This is the inner bone of the little finger in a powered artificial hand, ten a year, worn in sweat and damp. Take the knuckle axis as zero, x along the open finger and y to its back: a 3 mm pin at zero turns in ears 10.8 mm wide, a 3 mm pin at x = 38 carries a tongue 9 mm wide, and a 2 mm pin at (31, 4) holds a 4.4 mm spring running back to (5, 5.5) inside a coupling bar 7 mm wide. A 2.47 mm drive pin, in links 10.6 mm across, acts at radius 12, 45° below x; a knock must fold the finger 22° without moving that pin. The finger folds 90° and stops open on a fixed face at x = −6.5, shut on one at x = −12.1; the drive pin brings 570 N from a carried bag and 1,330 N in an overload.

Links, coupling bar and spring all run along the middle, so the segment is a channel: two cheeks joined by a 1.3 mm back and open toward the palm. I mill it from 7075 aluminium in four set-ups and anodise it black.

The channel is 11 mm wide at the knuckle, for ears and links, and 9.4 mm at the tongue. The outside follows with 16 and 14.4 mm, which leaves 2.5 mm cheeks at both joints, and a 13 mm waist between.

The drive pin runs in a slot 2.58 mm wide, curved at radius 12 through 22°, so a knock folds the finger while the pin stays. In an overload each cheek takes 665 N. The pin is necked at the cheek's inner face and chamfered at its end, which leaves 1.85 mm of full contact, or 665 / (1.85 × 2.47) = 146 MPa; 7075-T6 yields at about 500. A rounded lobe leaves 2.3 mm round the slot's end, and its rear stops the shut finger. The heel behind the knuckle stops the open one.

The back is cut out over both joints, and slotted up to x = 24, where the spring rises as the finger bends.

The model, in FreeCAD:

```python
"""Short first segment."""

import math
import FreeCAD as App
import Part
from FreeCAD import Vector

SPRING_PIN, SPRING_NOTCH = Vector(31, 4, 0), 24
CRANK, CRANK_ANGLE, YIELD = 12, -45, 22
PIVOT_D = 3
PIN_D = 2
SHEAR_D = 2.5
PRESS = -0.02
FIRST_W, FIRST_WAIST, FIRST_END = 16, 13, 14.4
FIRST_TOP, FIRST_WEB, FIRST_ROUND, HUB_R, END_R, LOBE_R, HEEL_X = 8.5, 1.3, 2, 6, 5, 3.6, -6.5
FORK_W = 11
CHANNEL_W = 9.4


def polar(r, degrees):
    return Vector(r * math.cos(math.radians(degrees)), r * math.sin(math.radians(degrees)), 0)


def belt(*circles):
    """The face inside a belt that runs anticlockwise round circles (x, y, r); r = 0 is a corner, r < 0 a hollow."""
    following = circles[1:] + circles[:1]
    spans = []
    for (x0, y0, r0), (x1, y1, r1) in zip(circles, following):
        a, b = Vector(x0, y0, 0), Vector(x1, y1, 0)
        d = b - a
        out = polar(1, math.degrees(math.atan2(d.y, d.x) - math.acos((r0 - r1) / d.Length)))
        spans.append((a + out * r0, b + out * r1, out))
    edges = []
    for (a, b, out), (c, _, out_next), (x, y, r) in zip(spans, spans[1:] + spans[:1], following):
        edges.append(Part.makeLine(a, b))
        if (c - b).Length > 1e-6:
            middle = Vector(x, y, 0) + (out + out_next).normalize() * r
            edges.append(Part.Arc(b, middle, c).toShape())
    return Part.Face(Part.Wire(edges))


def bay(x0, x1, width, r):
    """A rectangle about the x axis with round corners."""
    return belt((x0 + r, r - width / 2, r), (x1 - r, r - width / 2, r), (x1 - r, width / 2 - r, r), (x0 + r, width / 2 - r, r))


def plan(y, face, depth):
    """The face laid at height y, with coordinates x and z, and extruded toward -y."""
    face.Placement = App.Placement(Vector(0, y, 0), App.Rotation(Vector(1, 0, 0), 90))
    return face.extrude(Vector(0, -depth, 0))


def through(face):
    """The face extruded both ways across the whole width."""
    return face.translated(Vector(0, 0, -FIRST_W)).extrude(Vector(0, 0, 2 * FIRST_W))


def across(c, width, d):
    """A pin hole through a piece that lies flat about z = 0."""
    mouth_r = round(d + 0.4, 1) / 2
    hole = Part.makeCylinder(d / 2, width + 2, Vector(c.x, c.y, -width / 2 - 1))
    mouth = Part.makeCone(0, mouth_r + 1, mouth_r + 1, Vector(c.x, c.y, width / 2 - mouth_r))
    return hole.fuse(mouth)


def first_bores(length):
    return [across(Vector(0, 0, 0), FIRST_W, PIVOT_D + PRESS), across(Vector(length, 0, 0), FIRST_END, PIVOT_D + PRESS), across(SPRING_PIN, FIRST_WAIST, PIN_D)]


def first_plan(length):
    """The first segment seen from its back: wide at both joints, with a waist."""
    flare = max(length - 9, SPRING_PIN.x + 1.5)
    side = [(-10, -FIRST_W / 2, 0), (15, 14 - FIRST_W / 2, 14), (24.5, -FIRST_WAIST / 2 - 14, -14), (flare, -FIRST_WAIST / 2 - 6, -6), (flare + 4.5, 6 - FIRST_END / 2, 6), (length + 8, -FIRST_END / 2, 0)]
    return belt(*side, *((x, -y, r) for x, y, r in side[::-1]))


length = 38

first = plan(FIRST_TOP, first_plan(length), 24)
first = first.makeFillet(FIRST_ROUND, [e for e in first.Edges if e.CenterOfMass.y > FIRST_TOP - 0.01 and abs(e.CenterOfMass.z) > 1])
lobe = polar(CRANK, CRANK_ANGLE)
first = first.common(through(belt((0, 0, HUB_R), (lobe.x, lobe.y, LOBE_R), (12, -6.5, 5), (25, -END_R - 12.5, -12), (length, 0, END_R), (length - 9, FIRST_TOP - 8, 8.5),
                                  (HEEL_X, FIRST_TOP + 0.5, 0), (HEEL_X, 4, 0))))
side = [(-12, -FORK_W / 2, 0), (15, 3 - FORK_W / 2, 3), (19, -CHANNEL_W / 2 - 3, -3), (length + 9, -CHANNEL_W / 2, 0)]
first = first.cut(plan(FIRST_TOP - FIRST_WEB, belt(*side, *((x, -y, r) for x, y, r in side[::-1])), 24))  # open toward the palm
first = first.cut(plan(12, bay(-15, 11, FORK_W, 3), 6))
first = first.cut(plan(12, bay(0, SPRING_NOTCH, 5.6, 2.6), 6))  # the spring rises here as the finger bends
first = first.cut(plan(12, bay(length - 6, length + 15, CHANNEL_W, 3), 6))

slot_r = (SHEAR_D + 0.08) / 2
start, middle, end = (CRANK_ANGLE + k * YIELD / 2 for k in range(3))
slot = Part.Wire([
    Part.Arc(polar(CRANK + slot_r, start), polar(CRANK + slot_r, middle), polar(CRANK + slot_r, end)).toShape(),
    Part.Arc(polar(CRANK + slot_r, end), polar(CRANK, end) + polar(slot_r, end + 90), polar(CRANK - slot_r, end)).toShape(),
    Part.Arc(polar(CRANK - slot_r, end), polar(CRANK - slot_r, middle), polar(CRANK - slot_r, start)).toShape(),
    Part.Arc(polar(CRANK - slot_r, start), polar(CRANK, start) + polar(slot_r, start - 90), polar(CRANK + slot_r, start)).toShape(),
])
first = first.cut(through(Part.Face(slot)))  # lets a knock fold the finger
for bore in first_bores(length):
    first = first.cut(bore)

result = first.removeSplitter()
Part.show(result)
```
